The thumb of an artificial hand is swung by hand and must stay put at either end of 68 degrees. Pinching pushes on it with 0.6 N m; the wearer must still be able to overcome the hold. Design the plate that does the holding; it slides but does not turn.

Datum: the pivot axis and the plate's face toward the thumb; angles run from y toward z. A 4.97 mm bolt passes through the centre. A fixed 3 mm guide pin stands at y 9.7, z 2. Two hard rollers, 2.5 mm in diameter, lie radially opposite each other, from radius 2.9 to 7.9. They rest at 86 and 266 degrees, or at 18 and 198, and then stand 0.8 mm past the datum face.

Behind the plate a spring, 8.6 mm outside, has its far seat 14.5 mm from the datum face. It is 13.7 mm long when free and gives 60 N per millimetre. Quantity 500 a year, greased.

Rollers under a spring call for a face cam with four notches: two for each resting place. The slope sets the hold. At a radius of 5.5 mm, ramps of 50 degrees give 120 x 1.19 x 0.0055 = 0.79 N m, above the 0.6 N m of a pinch. Past that the plate lifts 0.8 mm and the thumb moves on.

The notches are cut as the path that a roller sweeps, so the roller bears along a line and not at a corner. Their upper edges round over by 1 mm.

The notches lie in a raised ring, 9 to 15.6 mm in diameter and 0.9 high. The whole plate is 2.8 mm thick, which leaves the spring 11.7 mm: 2 mm less than its free length, so 120 N. An arm reaches out to the guide pin. Bores of 5.1 and 3.1 mm let it slide.

Line contact under 168 N needs a hard surface: the plate is milled in stainless steel 420, then hardened to 54 HRC.

CAD program (CadQuery, mm):

```python
"""Thumb cam. A hardened, greased face cam: the thumb's two rollers drop into its notches at both ends of the swing. It holds 0.8 N m, 1 N m with friction.
The program's x and y are the brief's y and z, with the pivot axis at x -18, y -16; the datum face is z = 0, and the spring lies toward +z."""

import math
import cadquery as cq

PIVOT, OPPOSED, SWING_RANGE = (-18, -16), -4, 68  # opposed, the pad faces the tips of the index and middle fingers
BOLT_D = 5
CAM_T = 2.8
CAM_TRACK = (9, 15.6, 0.9)
CAM_GUIDE = (-8.3, -14)
CAM_GUIDE_D = 3
ROLLER_D = 2.5
RAMP_R = 5.5
RAMP_ANGLE = 50
RAMP_CREST = 1
CAM_LIFT = (ROLLER_D / 2 + RAMP_CREST) * (1 - math.cos(math.radians(RAMP_ANGLE)))


def wrap(plane, a, b):
    """The outline that runs anticlockwise round two circles (u, v, r)."""
    def spot(c, angle):
        return (c[0] + c[2] * math.cos(angle), c[1] + c[2] * math.sin(angle))

    along = math.atan2(b[1] - a[1], b[0] - a[0])
    spread = math.acos((a[2] - b[2]) / math.dist(a[:2], b[:2]))
    return (
        plane.moveTo(*spot(a, along + spread))
        .threePointArc(spot(a, along + math.pi), spot(a, along - spread))
        .lineTo(*spot(b, along - spread))
        .threePointArc(spot(b, along), spot(b, along + spread))
        .close()
    )


CAM_NOTCHES = [angle + OPPOSED - turn for angle in (90, 270) for turn in (0, SWING_RANGE)]


def ramp(slope):
    """How far a roller has turned from its notch (radians) and how deep its axis lies in the cam, where the ramp has that slope at RAMP_R."""
    path, steepest, slope = ROLLER_D / 2 + RAMP_CREST, math.radians(RAMP_ANGLE), math.radians(slope)
    return path * (math.sin(steepest) - math.sin(slope)) / RAMP_R, RAMP_CREST - path * math.cos(slope)


def notch_section(r):
    """What a roller sweeps at radius r as it climbs out to either side, so that it bears along a line."""
    flank = []
    for k in range(5):
        slope = RAMP_ANGLE * (1 - k / 4.6)
        turn, depth = ramp(slope)
        lean = math.atan(math.tan(math.radians(slope)) * RAMP_R * math.cos(turn) / r)
        flank.append((r * math.tan(turn) + ROLLER_D / 2 * math.sin(lean) / math.cos(turn), depth + ROLLER_D / 2 * math.cos(lean)))
    flank.append((flank[-1][0] + 0.1 * r, -0.05))
    right, left = ([(side * u, v) for u, v in flank] for side in (1, -1))
    return (
        cq.Workplane("YZ")
        .workplane(offset=r)
        .moveTo(*left[0])
        .threePointArc((0, CAM_LIFT), right[0])
        .spline(right[1:], parameters=list(range(6)), includeCurrent=True)
        .lineTo(*left[-1])
        .spline(left[-2::-1], parameters=list(range(6)), includeCurrent=True)
        .close()
        .val()
    )


inside, outside, height = CAM_TRACK
plate = wrap(cq.Workplane("XY").workplane(offset=height), (*PIVOT, outside / 2), (*CAM_GUIDE, 3.2)).extrude(CAM_T - height)
track = cq.Workplane("XY").moveTo(*PIVOT).circle(outside / 2).circle(inside / 2).extrude(height)
part = plate.union(track)

notch = cq.Workplane(obj=cq.Solid.makeLoft([notch_section(r) for r in (inside / 2 - 0.25, RAMP_R, 6.75, outside / 2 + 0.2)]))
for angle in CAM_NOTCHES:
    part = part.cut(notch.rotate((0, 0, 0), (0, 0, 1), angle).translate((*PIVOT, 0)))

holes = (
    cq.Workplane("XY")
    .moveTo(*PIVOT)
    .circle(BOLT_D / 2 + 0.05)
    .moveTo(*CAM_GUIDE)
    .circle(CAM_GUIDE_D / 2 + 0.05)
    .extrude(CAM_T)
)

result = part.cut(holes)
```
